Splash cover for a centrifuge sunk in a robot's deck. It stays shut during a run, behind the robot's locked door, and the pipette works through it.

With the rotor's axis and the deck's top as datum: the opening to cover is 114 across. The pipette needs access at five places, centred at (±29, 37), (±29, 1) and (0, -35). The last is over a chip bucket whose 25 x 24 seat, centred at (0, -32), must be fully open. The hinge's 3 mm pin lies along x = 78, 4.5 above the deck, in a fork with a 24.4 gap; the fork stops the lid 18° past upright. A neighbouring station begins at y = 76, the deck ends at y = -86, and finger recesses begin at x = -107. The arm passes 46 above the deck.

It is lifted with one finger, wiped with 70% alcohol and lit with UV. 300 a year.

A flat plate is enough, since the bowl below stops what the rotor throws outward, the locked door keeps hands away from the openings, and this only stops splashes. Polycarbonate sheet, 6 thick, is milled to shape; 300 a year does not justify a mould. It weighs about 100 g. The UV yellows polycarbonate and makes its surface brittle in time, and alcohol then helps it to crack, so the lid is a wearing part: it is replaced once it crazes, above all at the hinge.

The lid is 144 x 140 with 40 mm corners, and its outline reaches at least 13 past the bowl's opening all round. But the two access openings at y = 37 run up to 7 past the bowl's rim and leave about 24 mm of it bare at each, so drips and splashes can reach the deck there. The outer corners of these two must be cut back to an arc of radius 55 about the rotor's axis: that covers the rim by 2 and still leaves 8 free round the centre of the pipette, whose barrel is 11 across. Its underside is 1.5 above the deck, room for a stick-on bumper at the edge opposite the hinge.

The opening over the bucket is 41 x 38, which bares the whole seat. The other four are 29 wide, and 29 or 25 long. All have corner radii of 8 or 9, which suit the cutter and leave at least 7 mm of web between neighbouring openings.

A tab 23.6 wide fits the fork with 0.4 a side. Its cross-drilled 3.1 hole leaves 1.45 of plastic above and below the pin, so the sheet should not be thinner.

The part in build123d (millimetres):

```python
"""Chip lid. The origin lies on the rotor's axis, 172 below the deck's top."""

from build123d import *

CUT = Mode.SUBTRACT
RIGHT = (1, 0, 0)
REAR = (0, 1, 0)
UP = (0, 0, 1)
DECK_Z = 172
NESTS = [Pos(-228, 78), Pos(113, 78)]
SPINNERS = [Pos(-58, -186), Pos(167, -50), Pos(167, -190)]  # the chip centrifuge, then the recovery centrifuges
LID_Z = DECK_Z + 1.5
LID_T = 6
HINGE_Z = LID_Z + LID_T / 2
LIDS = {  # place, width to the hinge side, length, corner radius, hinges along the length
    "Chip lid": (SPINNERS[0], 144, 140, 40, (0,)),
    "Recovery cover": (Pos(167, -120), 134, 278, 45, (-60, 60)),
    "Tip bracket": (NESTS[0] * Rot(0, 0, 90), 110, 150, 10, (0,))}


def pads(w, h, r=0, at=((0, 0),)):
    with BuildSketch() as s, Locations(*at):
        RectangleRounded(w, h, r) if r else Rectangle(w, h)
    return s.sketch


def discs(d, at=((0, 0),)):
    with BuildSketch() as s, Locations(*at):
        Circle(d / 2)
    return s.sketch


def prism(sketch, axis, start, end, mode=Mode.ADD):
    """Extrudes a sketch, drawn in (y, z), (x, z) or (x, y), along X, Y or Z."""
    plane, way = {"X": (Plane.YZ, RIGHT), "Y": (Plane.XZ, REAR), "Z": (Plane.XY, UP)}[axis]
    return extrude(Pos(Vector(way) * min(start, end)) * (plane * sketch), abs(end - start), dir=way, mode=mode)


name = "Chip lid"
openings = pads(29, 29, 8, [(-29, 37), (29, 37)]) + pads(29, 25, 8, [(-29, 1), (29, 1)]) + pads(41, 38, 9, [(0, -35)])

_, w, length, r, hinges = LIDS[name]
with BuildPart() as p:
    with BuildSketch(Plane.XY.offset(LID_Z)) as s:
        RectangleRounded(w, length, r)
        add(pads(3 * LID_T, 23.6, 2.5, [(w / 2, y) for y in hinges]))
        fillet([v for v in s.vertices() if abs(v.X - w / 2) < 0.01 and min(abs(v.Y - y) for y in hinges) < 12], 2.1)
        add(openings, mode=CUT)
    extrude(amount=LID_T)
    prism(discs(3.1, [(w / 2 + LID_T, HINGE_Z)]), "Y", -length, length, CUT)

result = p.part
```
